We need the two side members of a bench-top machine's base, 1,000 a year, one design for both sides. Datum: y = 0 at the machine's front, z = 0 at the bench.

The member joins a floor tray (top at z 8) to a deck (underside at z 52). A rear cover closes against y 583, and a plinth ends at y 20. Neighbours attach with M4 screws:
- feet at y 50, 232 and 548, tray at y 140 and 400, from below
- deck at y 44, 200, 360 and 500, from above
- side frame, on the outer face, at (y, z) = (58, 22) and (530, 22)
- rear cover at z 30

A long M4 bolt passes vertically at y 567. On the left side a USB socket sits outside at (32, 31), held by M3 screws at z 20 and 42; its leads must pass inward.

Each side carries half of 38.6 kg, and on an uneven bench only the end feet may touch. The tray is earthed from the deck through the members and their screws.

The job is a straight spacer with threads in its edges, so I cut it from 12 mm aluminium plate and anodise it. The threads are plugged for that and stay bare, since the coating insulates and the tray's earth runs through them. An M4 thread in the edge then has 4 mm of metal on each side. The height is the 44 mm between tray and deck, and the length runs from y 25 to the rear cover.

With 190 N in the middle of the 498 mm between end feet, the moment is 190 x 498 / 4 = 23.7 N m. Over 12 x 44² / 6 = 3,872 mm³ that is 6 MPa, so strength doesn't set the section.

The side-frame and socket holes go right through, which lets one piece serve left and right. The long bolt gets a 4.5 mm clearance hole. For the USB leads I mill an 11 mm slot that is open at the front end, so they slip in with their plugs on. The edge holes are drilled and tapped in a jig.

The model, in CadQuery:

```python
"""Base rail."""

import math
import cadquery as cq

PITCH = {1.6: 0.35, 2: 0.4, 2.5: 0.45, 3: 0.5, 4: 0.7, 5: 0.8}
CLEAR = {1.6: 1.8, 2: 2.4, 2.5: 2.9, 3: 3.4, 4: 4.5, 5: 5.5}
DECK_Z, DECK_T, DECK_FRONT = 60, 8, 20
REAR = 583
FOOT_H, TRAY_T, BAR_T = 6, 2, 12

FEET_Y, TRAY_SCREWS_Y, DECK_SCREWS_Y = (50, 232, 548), (140, 400), (44, 200, 360, 500)
FRAME_SCREWS = [(58, 22), (530, 22)]
USB, USB_SCREWS = (32, 31), [(32, 20), (32, 42)]
COVER_SCREW_Z = 30
GANTRY_BOLT_Y = 567  # the long bolt passes through tray, rail and deck


def tapped(plane, origin, points, m, depth):
    """Blind threads, drilled three pitches deeper."""
    face = cq.Workplane(plane, origin=origin).pushPoints(points)
    thread = face.circle(m / 2).extrude(depth)
    drill = face.circle((m - PITCH[m]) / 2).extrude(depth + math.copysign(3 * PITCH[m], depth))
    return thread.union(drill)


TRAY_Z, DECK_UNDER = FOOT_H + TRAY_T, DECK_Z - DECK_T
BAR_FRONT = DECK_FRONT + 5

rail = (
    cq.Workplane("XY", origin=(0, BAR_FRONT, TRAY_Z))
    .box(BAR_T, REAR - BAR_FRONT, DECK_UNDER - TRAY_Z, centered=(True, False, False))
    .cut(tapped("XY", (0, 0, TRAY_Z), [(0, y) for y in FEET_Y + TRAY_SCREWS_Y], 4, 10))
    .cut(tapped("XY", (0, 0, DECK_UNDER), [(0, y) for y in DECK_SCREWS_Y], 4, -10))
)

gantry_bolt = (
    cq.Workplane("XY", origin=(0, 0, TRAY_Z))
    .center(0, GANTRY_BOLT_Y)
    .circle(CLEAR[4] / 2)
    .extrude(DECK_UNDER - TRAY_Z)
)
rail = rail.cut(gantry_bolt).cut(tapped("XZ", (0, REAR, 0), [(0, COVER_SCREW_Z)], 4, 8))

side = cq.Workplane("YZ")
rail = (
    rail.cut(side.pushPoints(FRAME_SCREWS).circle(4 / 2).extrude(BAR_T / 2, both=True))
    .cut(side.pushPoints(USB_SCREWS).circle(CLEAR[3] / 2).extrude(BAR_T / 2, both=True))
    # open to the end, so that the socket's leads slip in
    .cut(side.pushPoints([(BAR_FRONT, USB[1])]).slot2D(40, 11).extrude(BAR_T / 2, both=True))
)

result = rail
```
